Design the lid of a robot's connector box; it also carries both inlets and the converter board. From the lid's centre, the box is 200 × 210 mm with 12 mm corners, and has M5 threads on 180 × 190 mm under a 1 mm rubber gasket. The power inlet sits at (−26, −52): its housing needs an opening of 108 × 35 mm and four M4 screws on 130 × 32 mm. The data inlet at (66, −52) needs a 20 mm hole and four M3 screws on 25 × 25 mm. Inside, six M3 standoffs stand at x = −70, 0 and 70, y = −9 and 77, and an M4 earth screw at (28, −86). Plugs are pulled by hand, and the shop air is full of conductive dust. Yearly need: 800.

The lid has to press a gasket evenly between four corner screws and hold fifteen small screws without loose nuts inside the box. A flat plate 6 mm thick holds the screws: an M4 thread gets 1.5 diameters of metal and an M3 thread two. It would not press a solid gasket evenly. On the box's 6 mm walls, solid rubber takes about 1 MPa, or 6 N per mm of edge, to give 0.2 mm; that load would bow the lid about 0.8 mm over the 190 mm between screws, and dust would get in at mid-side. So the gasket's designer is asked for soft closed-cell rubber, 2 mm thick when free and 1 mm under the lid. That takes about 0.1 MPa and bows the lid less than 0.1 mm, so the rubber at mid-side is still squeezed by more than 0.9 mm. It needs only about 120 N from each screw, and a tightened M5 screw would crush the soft rubber; so a standard M5 steel washer, 10 mm across and 1 mm thick, goes on each screw between box and lid and stops the lid at 1 mm. The gasket's designer is also asked for a 10.5 mm hole round each washer, which leaves nearly 4 mm of rubber outside it to keep the dust out. The plate also stays flat when a plug is pulled. Gasket and washers lie against its flat underside, which needs no recess for them.

Aluminium 5052-H32 conducts, so one earth screw bonds the whole lid. The lid is painted black, and paint insulates: mask it under the earth screw's terminal and under the power inlet's housing. The outline matches the box, and its four 5.5 mm screw holes lie 10 mm from the edges. Outline, screw holes and both inlet openings are laser-cut in one go. The five M4 and ten M3 threads are then tapped right through in a jig, which leaves no blind holes to clear of chips. No bends or ribs are needed.

CAD program (CadQuery, mm):

```python
"""Box lid."""

import cadquery as cq

CLEARANCE = {3: 3.4, 4: 4.5, 5: 5.5, 6: 6.6, 8: 9, 10: 11, 12: 13.5}
BOX_SIZE = (200, 210)
LID_SCREWS = (180, 190)  # at each, a 1 mm washer under the lid stops it on the soft gasket
LID_SHEET = 6
LID_EARTH = (28, -86)
MOTOR_INLET, DATA_INLET, MOTOR_INLET_SCREWS = (-26, -52), (66, -52), (130, 32)  # on the lid
BOARD_Y = 34
BOARD_SCREWS = [(x, y) for x in (-70, 0, 70) for y in (-43, 43)]
BOTTOM = (True, True, False)


def corners(size, centre=(0, 0)):
    return [(centre[0] + i * size[0] / 2, centre[1] + j * size[1] / 2) for i, j in ((1, 1), (-1, 1), (-1, -1), (1, -1))]


def lid_blank():
    inlet = (
        cq.Workplane("XY")
        .box(108, 35, LID_SHEET, centered=BOTTOM)  # cut-out of a size 24B bulkhead housing
        .edges("|Z")
        .fillet(2)
        .translate((*MOTOR_INLET, 0))
    )
    return (
        cq.Workplane("XY")
        .box(*BOX_SIZE, LID_SHEET, centered=BOTTOM)
        .edges("|Z")
        .fillet(12)
        .cut(inlet)
        .faces(">Z")
        .workplane(origin=(0, 0, 0))
        .pushPoints(corners(LID_SCREWS))
        .hole(CLEARANCE[5])
        .pushPoints([DATA_INLET])
        .hole(20)
    )


STANDOFF_SPOTS, DATA_INLET_SPOTS = [(x, y + BOARD_Y) for x, y in BOARD_SCREWS], corners((25, 25), DATA_INLET)

result = (
    lid_blank()
    .pushPoints([*corners(MOTOR_INLET_SCREWS, MOTOR_INLET), LID_EARTH])
    .hole(4)
    .pushPoints(STANDOFF_SPOTS + DATA_INLET_SPOTS)
    .hole(3)
)
```
